This closes the right wheel's gearbox, which is also the suspension arm. Datum: pivot axis at the motor's face; u rearward, v up, w outboard.

The ABS case ends at w 8. Its outline is radius 14.4 round u 0 and 16.8 round u 48.05, with tangents. It has screw pilots (2.2 mm) at (34.5, ±17.3), (67, 0) and (−12, 12), the last two in tapered spigots, 4 × 1.4 mm. Gears on 2 mm pins at u 14.5 and 29.25 end at w 9.1 and 13.6, their pins at w 14 and 15. The axle gear at u 48.05 ends at w 14.05.

The arm swings 22° in an 8.3 mm saddle at w 17.85 to 19.45. A spring pulls rearward with 7.3 N at v 30.5, w 9.75, above a roof (v 21.2 to 22.8) slotted from u −4.1 to 13, w 7.2 to 12.3. The slot's end must stop the drop. A fixed stop at u 34.5, v 20.7, w 8.75 to 12.75 ends the arm's upward swing and carries up to about 10 N, when the robot reverses hard. 60,000 a year.

One ABS moulding closes the gears, holds their pins and forms half the pivot, so all those positions come from one tool.

It is a tray 8 mm deep with 1.5 to 1.6 mm walls. Pads inside stop 0.15 mm short of each gear's end. Pin bores of 2.02 mm have lead-ins, since both pins must enter blind. Sockets over the two tapered spigots line it up before the screws go in.

An 8 mm trunnion, 3 mm long and cored, turns in the saddle. The lug for the spring rises through the roof's slot. At 7 mm wide its rear flank meets the slot's end at 22°. It is 3.5 mm thick: 7.3 N × 10 mm over a section modulus of 28.6 mm³ is 2.6 MPa, low enough for a load that never goes away.

The screw bosses are 6.8 mm across, so the upper one reaches v 20.7 and rests on the fixed stop. Screw heads are sunk in 4.4 mm counterbores. At (34.5, ±17.3) these bite into the tray's wall and leave 0.6 mm of it, from w 12 to 14.4. That strip carries no clamping load, as the heads bear at w 12 on the full section inboard of it.

The model, in OpenSCAD:

```openscad
// Right gear cover.

$fn = 96;
eps = 0.01;

THIN_WALL = 1.6;
THIN_BLEND = THIN_WALL / 2;
GATE_RELIEF = 0.5;  // room for what is left of a neighbour's gate
DRAFT = 0.6;
BOSS_DRAFT = 1.0;
LEAN = tan(DRAFT);
SMALL_CLEAR = 2.5;
LEAD_IN = 0.3;
SPIGOT_DRAFT = 8.0;
FIRST = [0.5, 10, 48];
SECOND = [0.5, 10, 49];
THIRD = [0.8, 12, 35];
PIN_SEAT = 2.02;
FIRST_AT = FIRST[0] * (FIRST[1] + FIRST[2]) / 2;
SECOND_AT = FIRST_AT + SECOND[0] * (SECOND[1] + SECOND[2]) / 2;
ARM = SECOND_AT + THIRD[0] * (THIRD[1] + THIRD[2]) / 2;
PINION_GAP = 1.9;
FIRST_GEAR_L = 7.2;
SECOND_GEAR_L = 8.25;
AXLE_GEAR_L = 5.1;
GATE_R = 3.3;  // the gears' gates lie off their thrust faces
GEARBOX_X = 103.0;
GEARBOX_W = 16.0;
GEARBOX_R = [14.4, 16.8];
GEARBOX_SCREWS = [[34.5, -17.3], [67.0, 0.0], [34.5, 17.3], [-12.0, 12.0]];
GEARBOX_BOSS = 6.8;
GEARBOX_PILOTS = [GEARBOX_SCREWS[1], GEARBOX_SCREWS[3]];
GEARBOX_SPIGOT = [4.0, 1.4];
GEAR_LEVELS = [PINION_GAP, 5.35, 8.95];
TRUNNION_D = 8.0;
WELL_X = [85.0, 120.5];
LUG_W = 7.0;
LUG_T = 3.5;
LUG_H = 30.5;

split = GEARBOX_W / 2;
top = GEARBOX_W;
inside = GEARBOX_W - THIN_WALL;
shoulder = WELL_X[1] + 0.1 - GEARBOX_X;

first_face = GEAR_LEVELS[0] + FIRST_GEAR_L + 0.15;
second_face = GEAR_LEVELS[1] + SECOND_GEAR_L + 0.15;
axle_face = GEAR_LEVELS[2] + AXLE_GEAR_L + 0.15;

// A convex outline at z0 drawn up to z1, its sides leaning in by taper degrees.
module drafted(z0, z1, taper = DRAFT) {
    hull() {
        translate([0, 0, z0]) linear_extrude(eps) children();
        translate([0, 0, z1 - eps]) linear_extrude(eps)
            offset(delta = -(z1 - z0) * tan(taper)) children();
    }
}

// A round pad or hole, d wide at z0, leaning in by taper degrees up to z1.
module cone(d, z0, z1, taper = 0, at = [0, 0]) {
    translate([at[0], at[1], z0])
        cylinder(h = z1 - z0, r1 = d / 2, r2 = d / 2 - (z1 - z0) * tan(taper));
}

// A chamfer at the mouth of a hole that runs up from it.
module lead_in(d, mouth, at, size = LEAD_IN) {
    cone(d + 2 * size + 0.2, mouth - 0.1, mouth + size + 0.1, 45, at);
}

module shell_end(r) {
    r_top = r - (top - 1 - split) * LEAN;
    rotate_extrude()
        polygon([[0, split], [r, split], [r_top, top - 1], [r_top - 1, top], [0, top]]);
}

module room_end(r) {
    z = inside - THIN_BLEND;
    x = r - (z - split) * LEAN - THIN_BLEND / cos(DRAFT);
    steps = 12;
    rotate_extrude()
        polygon(concat(
            [[0, split - eps], [r, split - eps]],
            [for (i = [0:steps])
                let (a = DRAFT + (90 - DRAFT) * i / steps)
                [x + THIN_BLEND * cos(a), z + THIN_BLEND * sin(a)]],
            [[0, inside]]
        ));
}

module shell() {
    hull() {
        shell_end(GEARBOX_R[0] - 0.08);
        translate([ARM, 0, 0]) shell_end(GEARBOX_R[1] - 0.08);
    }
}

module room() {
    hull() {
        room_end(GEARBOX_R[0] - THIN_WALL);
        translate([ARM, 0, 0]) room_end(GEARBOX_R[1] - THIN_WALL);
    }
}

// The front one is tied to the wall.
module gearbox_bosses() {
    for (i = [0:2])
        drafted(split, top - 0.4)
            intersection() {
                translate(GEARBOX_SCREWS[i]) circle(d = GEARBOX_BOSS);
                translate([-30, -30]) square([GEARBOX_SCREWS[1][0] + 3.1 + 30, 60]);
            }
    front = GEARBOX_SCREWS[3];
    drafted(split, top - 0.4)
        hull() {
            translate(front) circle(d = GEARBOX_BOSS);
            translate(front * (1 - 6 / norm(front))) circle(d = GEARBOX_BOSS);
        }
}

// takes the spring and stops the arm
module lug() {
    drafted(split, split + LUG_T)
        hull() {
            for (x = [-1, 1])
                translate([x * (LUG_W / 2 - 1), LUG_H + 3.5 - 1]) circle(1);
            translate([-LUG_W / 2, 12]) square([LUG_W, 1]);
        }
    drafted(split, split + LUG_T)
        polygon([[0, 12], [LUG_W + 3.5, 12], [0, 20.5 + 8.5 / 2]]);
}

module trunnion() {
    rotate_extrude()
        polygon([
            [0, top - 0.5], [5.6, top - 0.5], [5.6, top], [5.5, shoulder],
            [TRUNNION_D / 2, shoulder], [TRUNNION_D / 2 - 0.05, shoulder + 2.6],
            [TRUNNION_D / 2 - 0.4, shoulder + 3], [0, shoulder + 3]
        ]);
}

module right_gear_cover() {
    difference() {
        union() {
            difference() {
                union() {
                    shell();
                    gearbox_bosses();
                    lug();
                    trunnion();
                }
                room();
            }
            // inside
            cone(4, first_face, inside + 0.5, -BOSS_DRAFT, [FIRST_AT, 0]);
            cone(4.4, second_face, inside + 0.5, 0, [SECOND_AT, 0]);
            cone(11, axle_face, inside + 0.5, 0, [ARM, 0]);
        }
        cone(2 * GATE_R + 2, split, inside + GATE_RELIEF, 0, [ARM, 0]);

        // pin seats
        cone(PIN_SEAT + 2 * (14.2 - split) * LEAN, split, 14.2, DRAFT, [FIRST_AT, 0]);
        cone(PIN_SEAT, split, 15.1, 0, [SECOND_AT, 0]);
        lead_in(PIN_SEAT, first_face, [FIRST_AT, 0], size = 0.5);
        lead_in(PIN_SEAT, second_face, [SECOND_AT, 0]);

        for (at = GEARBOX_PILOTS)
            cone(GEARBOX_SPIGOT[0] + 0.1, split - eps, split + GEARBOX_SPIGOT[1] + 0.2, SPIGOT_DRAFT, at);

        // the trunnion's core
        cone(4.6, inside - eps, shoulder + 1.4, BOSS_DRAFT);

        // screw heads and shanks
        for (at = GEARBOX_SCREWS)
            cone(4.4, split + 4, top + 1, -BOSS_DRAFT, at);
        for (at = concat(GEARBOX_SCREWS, [[0.6, LUG_H]]))
            cone(SMALL_CLEAR - 0.1, split - eps, split + 5, -BOSS_DRAFT, at);
    }
}

right_gear_cover();
```
